Close the front of a gimbal's roll hub, where cables leave the hollow shaft and spread to both sides. A camera pod swings past close in front.

Measured from the roll axis, on the hub's flat front face:

- Face: 42 mm across, with a bar 19.5 mm high running out to each side.
- Opening: round, 37.6 mm across, crossed by a level slot 55 mm long and 6 mm high.
- Tapped M1.6 holes 16.5 mm above and below the axis, each in a post 3.6 mm wide that juts into the opening from its wall, flush with the face.
- The pod passes 2.6 mm in front of the face and must not touch.
- The lid comes off when the cables are serviced, and carries no load.
- No gap may pass a 1 mm wire.

With 2.6 mm in front of the face, thickness decides. A flat 1 mm plate leaves 1.6 mm for the pod, and it is still thick enough to sink the countersunk M1.6 heads. I laser it from 5052 sheet; there is nothing to bend.

The outline follows the opening. A 40 mm disc overlaps the round part by 1.2 mm all round and stays 1 mm inside the hub's edge. A bar 59 x 12 mm covers the slot, with 2 mm to spare at each end and 3 mm above and below. Radii of 3 mm join the two.

Two screws, 16.5 mm above and below the axis, are enough for a plate without load, and they keep clear of the cables, which leave sideways.

The model, in CadQuery:

```python
"""Hub cover."""

import cadquery as cq

NECK_R = 3
ROLL_D = 42
COVER_T = 1
FRONT_WAY_X = 27.5
FRONT_WAY_W = 6
FRONT_SCREW_Z = 16.5
CLEARANCE = {1.6: 1.8, 2: 2.3}
HEAD_D = {1.6: 3, 2: 4.5}  # countersunk heads

HUB_COVER_HOLES = [(0, k * FRONT_SCREW_Z) for k in (1, -1)]

ways = (
    cq.Workplane("XY")
    .rect(2 * FRONT_WAY_X + 4, 2 * FRONT_WAY_W)
    .extrude(COVER_T)
    .edges("|Z")
    .fillet(2)
)

cover = (
    cq.Workplane("XY")
    .circle((ROLL_D - 2) / 2)
    .extrude(COVER_T)
    .union(ways)
    .edges("|Z")
    .filter(lambda edge: abs(edge.Center().x) < ROLL_D / 2)
    .fillet(NECK_R)
)

cover = (
    cover.faces(">Z")
    .workplane(origin=(0, 0, COVER_T))
    .pushPoints(HUB_COVER_HOLES)
    .cskHole(CLEARANCE[1.6], HEAD_D[1.6], 90)
)

result = cover
```
